- Second member of a worm drive that turns a litter rake. It must hold the rake when the power is off.
- Turns on a fixed 5 mm steel dowel. Datum: the dowel's axis and the wheel's front face.
- Steel worm: one start, right-handed, module 1, pitch diameter 12 mm, lead 3.15 mm; axis 19.55 mm from the dowel and 3.5 mm behind the datum face.
- Drives a steel pinion on the same dowel: 12 teeth, module 1.25, shifted +0.3, starting 4 mm behind the datum face.
- The toothed sector that the pinion turns stands 7.3 mm behind the datum face.
- Carries a 3 x 2 mm magnet for the rake's zero sensor in the front face, 9 mm from the axis, 4.5 degrees anticlockwise of a pinion tooth as seen from the pinion's side.
- Torque up to 1.9 N m; greased.
- 30,000 a year.

With the worm given, the centre distance leaves a pitch radius of 13.55 mm, which is 27 teeth at a helix of 4.8 degrees. The wheel can't drive the worm back while their friction is above tan 4.8° x cos 20° = 0.08. Greased steel on acetal may have as little as about 0.1, so the worm holds at rest, but with a thin margin, and shaking could let it creep. The hold must be tested with greased parts and a loaded rake.

The tooth force is 1.9 N m / 13.55 mm = 140 N. If one tooth took it at its tip, the root of a 7 mm face would see about 80 MPa, more than acetal bears. Two teeth share the load while it is near a tip, so I expect less, but this is the part to life-test first.

The pinion is pressed into a toothed socket 3 mm deep, so torque passes through 12 flanks at about 3 MPa instead of a press fit. The front is cored 2.4 mm deep, except round the magnet's seat.

Slanted teeth would lock in a mould that opens straight. I mould the blank with its socket and bore, then hob the teeth.

The model, in build123d:

```python
"""Worm wheel."""

import math
from build123d import *

CUT = Mode.SUBTRACT
DRAFT = 1.0
PRESS = 0.08
RAKE_LEAN = 26
RAKE_RANGE, SWEEP = (-RAKE_LEAN, 110 - RAKE_LEAN), -22  # it sweeps almost plumb, so that wind-up can't bring its tips down
SECTOR_MODULE, SECTOR_TEETH, SECTOR_KEPT, RAKE_PINION_TEETH, SHIFT, SECTOR_PLAY = 1.25, 22, 8, 12, 0.3, 0.1  # 8 teeth of a wheel of 22
WHEEL_LINE = -80
WHEEL_TEETH = 27
WORM_MODULE = 1
WORM_D = 12
WORM_LEAD = 3.15
WHEEL_PLAY = 0.08
HELIX = round(math.degrees(math.atan(WORM_LEAD / math.pi / WORM_D)), 1)
WHEEL_R = WHEEL_TEETH * WORM_MODULE / math.cos(math.radians(HELIX)) / 2
WHEEL_FACE = 7
WHEEL_BORE = 5.15
SOCKET_DEEP = 3
WHEEL_GROOVE = (9, 21.6, 2.4)
ZERO_ANGLE = 258
ZERO_R = 9
ZERO_MAGNET = (3, 2)


def tan(degrees):
    return math.tan(math.radians(degrees))


def polar(r, degrees, about=(0, 0)):
    return (about[0] + r * math.cos(math.radians(degrees)), about[1] + r * math.sin(math.radians(degrees)))


def cone(at, d, z0, z1, draft=0.0, plane=Plane.XY):
    """A round of diameter d at z0, drawn to z1 and narrowing by draft on the way."""
    foot = Plane(plane.from_local_coords((*at, z0)), x_dir=plane.x_dir, z_dir=plane.z_dir * math.copysign(1, z1 - z0))
    return Solid.make_cone(d / 2, d / 2 - abs(z1 - z0) * tan(draft), abs(z1 - z0), foot) if draft else Solid.make_cylinder(d / 2, abs(z1 - z0), foot)


def bosses(places, d, z0, z1, draft=DRAFT, mode=Mode.ADD, plane=Plane.XY):
    """Feature: round bosses."""
    add([cone(at, d, z0, z1, draft, plane) for at in places], mode=mode)


def holes(places, d, z0, z1, draft=0.0, plane=Plane.XY):
    """Feature: round holes from the mouth at z0."""
    bosses(places, d, z0, z1, draft, CUT, plane)


def gear_outline(teeth, module, backlash, r=None, shift=0.0, kept=None, inset=0.0):
    """Involute teeth of 20 degrees, one of them on +x; kept: a sector of so many teeth from that one on, which reaches to the centre."""
    r = r or teeth * module / 2
    base, root, tip = r * math.cos(math.radians(20)), r + (shift - 1.25) * module - inset, r + (shift + 1) * module - inset
    involute = lambda at: math.degrees(math.tan(a := math.acos(min(base / at, 1))) - a)
    half = lambda at: 90 / teeth + math.degrees((shift * module * tan(20) - backlash / 2 - inset) / r) + involute(r) - involute(at)
    foot, edges = max(base, root + 0.3), []
    for k in range(kept or teeth):
        on = lambda at, side: polar(at, 360 * k / teeth + side * half(max(at, foot)))
        after, waist = polar(root, 360 * (k + 1) / teeth - half(foot)), (foot + 2 * r + tip) / 4
        edges += [Edge.make_line(on(root, -1), on(foot, -1)), Edge.make_three_point_arc(on(foot, -1), on(waist, -1), on(tip, -1)), Edge.make_three_point_arc(on(tip, -1), on(tip, 0), on(tip, 1)),
                  Edge.make_three_point_arc(on(tip, 1), on(waist, 1), on(foot, 1)), Edge.make_line(on(foot, 1), on(root, 1)), Edge.make_three_point_arc(on(root, 1), polar(root, 360 * (k + 0.5) / teeth), after)]
    if kept:
        before = polar(root, half(foot) - 360 / teeth)
        edges += [Edge.make_line(after, (0, 0)), Edge.make_line((0, 0), before), Edge.make_three_point_arc(before, polar(root, -180 / teeth), edges[0] @ 0)]
    return Face(Wire(edges))


def in_mesh(turn, line, teeth, mate):
    """The turn of a gear of mate teeth that meshes with one of teeth at turn, and lies from it in the direction line."""
    return line + 180 - 180 / mate + (line - turn) * teeth / mate


RAKE_RATIO = SECTOR_TEETH / RAKE_PINION_TEETH
SECTOR_MIDDLE = WHEEL_LINE - sum(RAKE_RANGE) / 2
SECTOR_TURN = SECTOR_MIDDLE - (SECTOR_KEPT - 1) * 180 / SECTOR_TEETH  # of its first tooth
PINION_TURN = in_mesh(SECTOR_TURN, WHEEL_LINE, SECTOR_TEETH, RAKE_PINION_TEETH)
MAGNET_TURN = ZERO_ANGLE + SWEEP * RAKE_RATIO  # on the wheel: it faces the sensor in the sweep
MAGNET_AT = polar(ZERO_R, MAGNET_TURN)
WHEEL_TWIST = math.degrees(WHEEL_FACE * tan(HELIX) / WHEEL_R)


def pinion_teeth(inset=0.0):
    return gear_outline(RAKE_PINION_TEETH, SECTOR_MODULE, SECTOR_PLAY, shift=SHIFT, inset=inset)


def wheel_body(rim):
    """The rim, with a toothed socket that the pinion is pressed into, and the magnet's pocket."""
    with BuildPart() as wheel:
        add(rim)
        with Locations(Location((0, 0, WHEEL_FACE), PINION_TURN)):
            add(Solid.extrude(pinion_teeth(0.02), (0, 0, -SOCKET_DEEP)), mode=CUT)
        inner, outer, deep = WHEEL_GROOVE
        add(cone((0, 0), outer, 0, deep, DRAFT).cut(cone((0, 0), inner, 0, deep, -DRAFT), cone(MAGNET_AT, ZERO_MAGNET[0] + 2.4, 0, deep, -DRAFT), cone(polar(ZERO_R - 3.5, MAGNET_TURN), 3.4, 0, deep, -DRAFT)), mode=CUT)  # cored, but for the magnet's seat
        holes([(0, 0)], WHEEL_BORE, 0, WHEEL_FACE)
        holes([MAGNET_AT], ZERO_MAGNET[0] - PRESS, 0, ZERO_MAGNET[1])
    return wheel.part


teeth = gear_outline(WHEEL_TEETH, WORM_MODULE, WHEEL_PLAY, WHEEL_R).rotate(Axis.Z, -WHEEL_TWIST / 2)

result = wheel_body(Solid.extrude_linear_with_rotation(teeth, (0, 0, 0), (0, 0, WHEEL_FACE), WHEEL_TWIST))
```
